- The top on which a portable ultrasound scanner stands, at the helper's side of a medical cart. It also hides a keyboard drawer.
- Datum: cart's middle (x), arm axis (y), floor (z).
- Metal pan beneath: top at z 941, 400 wide, y 194 to 559, with M4 threads at (±110, 250) and (±110, 490).
- Four M5 screw heads, 9.5 across, stand on the pan at (±70, 214) and (±70, 282).
- Scanner: 340 x 350 mm, 5.4 kg, six 14 mm feet at (±140, 240), (±140, 440) and (±140, 532). The pair at y 440 has M4 threads, screwed from below.
- Drawer and slides: 390.5 wide, up to z 929, leaving at the far y side. The slides' fixed rails reach z 928.5 and end at y 570.
- A helper leans on it with 150 N.
- Gel, water, disinfectant. One per cart, 100 carts a year.

The pan carries the weight, so the tray can be a skin: ABS, thermoformed, with a 3 mm wall. At 100 a year a forming tool is cheaper than an injection mould, and the rounded one-piece top leaves no joint for gel except at its screw holes.

It measures 450 x 395 mm and its walls come down 52 mm, past the pan's edges. The sides have 3° of draft. A step of 1.2 mm round them forms a seam line.

A formed sheet isn't even in thickness, and the scanner has six feet. Each foot therefore gets a 16 mm spot face, 0.4 mm deep, all cut at one height.

Holes of 10.5 mm clear the M5 screw heads, so those clamp metal only. But each leaves a ring round its head, 0.5 mm wide and 3 mm deep, where gel would stay and no cloth reaches. So all four are filled flush with neutral-cure silicone once the screws are tight, before the scanner goes on. Holes of 4.5 mm pass the scanner's and the tray's own screws. The drawer's window is 394 mm wide and reaches z 931, about 2 mm clear of the slides at its sides and top, with a 13 mm strip left above. Its corners have a 3 mm radius, and pass the corners of the slides' fixed rails, which end inside this wall, by 1.9 mm. A 7 mm radius would leave only 0.3 mm, and a trimmed sheet can be further out than that.

The part in build123d (millimetres):

```python
"""Tray."""

import math
from collections import defaultdict, namedtuple
from build123d import *

COVER = 3  # wall of the formed covers
TRAY_HALF, TRAY_Y, TRAY_LOW, TRAY_TOP, TRAY_CORNERS = 225, (180, 575), 892, 944, (30, 25)
TRAY_SEAM, TRAY_STEP = 922, 1.2  # the seam round its sides is a formed step
TRAY_SEAT, TRAY_SEAT_D = TRAY_TOP - 0.4, 16  # spot faces under the scanner's feet
PAN = 4.76
PAN_HALF = 200
PEDESTAL_SCREWS = [(x, y) for x in (-1, 1) for y in (214, 282)]
PEDESTAL_TOP_X = 70
TRAY_SCREWS = [(x, y) for x in (-110, 110) for y in (250, 490)]  # under the scanner
SLIDE_Z = 915
SCANNER_Y = 212
SCANNER_FEET = [(x, y) for y in (228, 28, 320) for x in (-140, 140)]  # from its back edge
SCANNER_SCREWS = SCANNER_FEET[:2]
METRIC = {2: (0.4, 2.4, 1.5, 3.8), 2.5: (0.45, 2.9, 2, 4.5), 3: (0.5, 3.4, 2.5, 5.5), 4: (0.7, 4.5, 3, 7), 5: (0.8, 5.5, 4, 8.5),
          6: (1, 6.6, 5, 10), 8: (1.25, 9, 6, 13), 10: (1.5, 11, 8, 16), 12: (1.75, 13, 10, 18)}
UP, DOWN = (0, 0, 1), (0, 0, -1)


def tan(angle):
    return math.tan(math.radians(angle))


def rod(r, low, high, plane=Plane.XY):
    return Solid.make_cylinder(r, high - low, plane.offset(low))


def outline(corners):
    """A face from corners (x, y) or (x, y, radius)."""
    points, ends, edges = [Vector(*c[:2]) for c in corners], [], []
    for k, corner in enumerate(corners):
        p, r = points[k], corner[2] if len(corner) > 2 else 0
        a, b = (points[k - 1] - p).normalized(), (points[(k + 1) % len(points)] - p).normalized()
        half = math.radians(a.get_angle(b)) / 2
        ends.append((p + a * (r / math.tan(half)), p + (a + b).normalized() * (r / math.sin(half) - r), p + b * (r / math.tan(half))) if r else (p, p, p))
    for k, (start, middle, end) in enumerate(ends):
        if (end - start).length > 1e-6:
            edges.append(Edge.make_three_point_arc(start, middle, end))
        if (ends[(k + 1) % len(ends)][0] - end).length > 1e-6:
            edges.append(Edge.make_line(end, ends[(k + 1) % len(ends)][0]))
    face = Face(Wire(edges))
    return face if face.normal_at().Z > 0 else -face


def rounded(x, y, r):
    return outline([(x[0], y[0], r), (x[1], y[0], r), (x[1], y[1], r), (x[0], y[1], r)])


def turns(corners):
    """1 at each outside corner of a polygon, -1 at each inside one."""
    p = [Vector(*c[:2]) for c in corners]
    sense = sum(a.cross(b).Z for a, b in zip(p, p[1:] + p[:1]))
    return [math.copysign(1, sense * (p[k] - p[k - 1]).cross(p[(k + 1) % len(p)] - p[k]).Z) for k in range(len(p))]


def inset(corners, by):
    """An anticlockwise polygon with its edges moved inward, by one distance or one for each edge; its radii follow."""
    p = [Vector(*c[:2]) for c in corners]
    by = by if isinstance(by, list) else [by] * len(p)
    normals = [Vector(0, 0, 1).cross(b - a).normalized() for a, b in zip(p, p[1:] + p[:1])]
    moved = []
    for k, (corner, turn) in enumerate(zip(corners, turns(corners))):
        m, n = normals[k - 1], normals[k]
        step = Vector(by[k - 1] * n.Y - by[k] * m.Y, by[k] * m.X - by[k - 1] * n.X) / m.cross(n).Z
        moved.append(((p[k] + step).X, (p[k] + step).Y, corner[2] - turn * by[k] if len(corner) > 2 and corner[2] else 0))
    return moved


def sharp_edges(solid, above):
    faces = defaultdict(list)
    for face in solid.faces():
        for edge in face.edges():
            faces[edge].append(face)
    return [e for e, f in faces.items() if len(f) == 2 and (e @ 0.5).Z > above and f[0].normal_at(e @ 0.5).dot(f[1].normal_at(e @ 0.5)) < 0.999]


def tub(corners, height, drafts, edge, wall=0, below=0, sweeps=None, roof=None):
    """Body of a thermoformed cover, open at z = 0: drafted walls, round corners, a rounded top edge. With wall: the room inside.
    sweeps: larger radii for the top edges of some walls; roof: a solid that shapes the top."""
    drafts = drafts if isinstance(drafts, list) else [drafts] * len(corners)
    low, high = ([Vector(x, y, z) for x, y, _ in inset(corners, [wall + z * tan(d) for d in drafts])] for z in (-below, height - wall))
    walls = [[low[k - 1], low[k], high[k], high[k - 1]] for k in range(len(low))]
    body = Solid(Shell([Face(Wire.make_polygon(f)) for f in (low, high, *walls)])).fix()
    for k, r in (sweeps or {}).items():
        body = body.fillet(r - wall, [body.edges().sort_by_distance((high[k] + high[(k + 1) % len(high)]) / 2)[0]])
    for k, (_, _, r) in enumerate(inset(corners, wall)):
        if r:
            body = body.fillet(r, [body.edges().sort_by_distance((low[k] + high[k]) / 2)[0]])
    if roof:
        body = (body & roof).solid()
    return body.fillet(edge - wall, sharp_edges(body, 0.5 - below)).solid()


Bore = namedtuple("Bore", "at along d depth tap through seat sink")  # tap: the thread's pitch, or 0


def plain(at, along, d, depth, through=True, seat=None, sink=0):
    """A drilled hole; seat: diameter and depth of a counterbore; sink: diameter of a countersink."""
    return Bore(tuple(at), tuple(along), d, depth, 0, through, seat, sink)


def clear(at, along, m, depth, seat=0, sunk=None):
    """Clearance for a screw, with a counterbore so deep, or a countersink for a head that lies so far under the face."""
    return plain(at, along, METRIC[m][1], depth, seat=(METRIC[m][3] + 1, seat) if seat else None, sink=0 if sunk is None else 2.24 * m + 2 * sunk)


def drilled_depth(hole):
    """How deep the drill's full diameter goes: two pitches past a blind thread."""
    return hole.depth + (0 if hole.through else 2 * hole.tap)


def drill(holes):
    """Cuts these holes in the piece that is being built."""
    cutters = []
    for hole in holes:
        r, top, bottom = hole.d / 2, -0.2, hole.depth + 0.2 * hole.through
        mouth = [(hole.seat[0] / 2, top), (hole.seat[0] / 2, hole.seat[1]), (r, hole.seat[1])] if hole.seat else [(hole.sink / 2 - top, top), (r, hole.sink / 2 - r)] if hole.sink else [(r, top)]
        core = r - hole.tap / 2
        point = [(0, bottom)] if hole.through else [(core, bottom), (core, drilled_depth(hole))] * bool(hole.tap) + [(0, drilled_depth(hole) + 0.6 * core)]
        cutters.append(Plane(hole.at, z_dir=hole.along).location * Solid.revolve(Plane.XZ * outline([(0, top), *mouth, (r, bottom), *point]), 360, Axis.Z))
    add(cutters, mode=Mode.SUBTRACT)


def both_sides(half):
    """An anticlockwise outline from its right half."""
    return half + [(-c[0], *c[1:]) for c in half[::-1]]


def tray_holes(top=TRAY_TOP, depth=COVER, d=10.5):
    """The M5 screws bear on the pan, and the tray only has room for their heads, with silicone round them; the scanner's M4 screws pass both."""
    return [plain((x * PEDESTAL_TOP_X, y, top), DOWN, d, depth) for x, y in PEDESTAL_SCREWS] + [clear((x, SCANNER_Y + y, top - depth), UP, 4, depth) for x, y in SCANNER_SCREWS]


def tray_screw_holes():
    return [clear((*p, TRAY_TOP), DOWN, 4, COVER) for p in TRAY_SCREWS]


def tray_body(wall=0, below=0):
    plan = both_sides([(TRAY_HALF, y, r) for y, r in zip(TRAY_Y, TRAY_CORNERS)])
    return Pos(0, 0, TRAY_LOW) * (tub(inset(plan, TRAY_STEP), TRAY_TOP - TRAY_LOW, 3, 10, wall, below) + tub(plan, TRAY_SEAM + 2 - TRAY_LOW, 3, 5, wall, below))


def drawer_window():
    """Its corners are tight, to clear those of the slides' fixed rails."""
    half = PAN_HALF - PAN + 2
    return Plane.ZX.offset(TRAY_Y[1]) * rounded((TRAY_LOW - 20, SLIDE_Z + 16), (-half, half), 3)


def tray_seats():
    return [(x, SCANNER_Y + y, TRAY_SEAT) for x, y in SCANNER_FEET]


with BuildPart() as shell:
    add(tray_body())
    add(tray_body(COVER, 1), mode=Mode.SUBTRACT)
    extrude(drawer_window(), -10, mode=Mode.SUBTRACT)
    add([rod(TRAY_SEAT_D / 2, 0, 1, Plane(seat)) for seat in tray_seats()], mode=Mode.SUBTRACT)
    drill(tray_holes() + tray_screw_holes())

result = shell.part
```
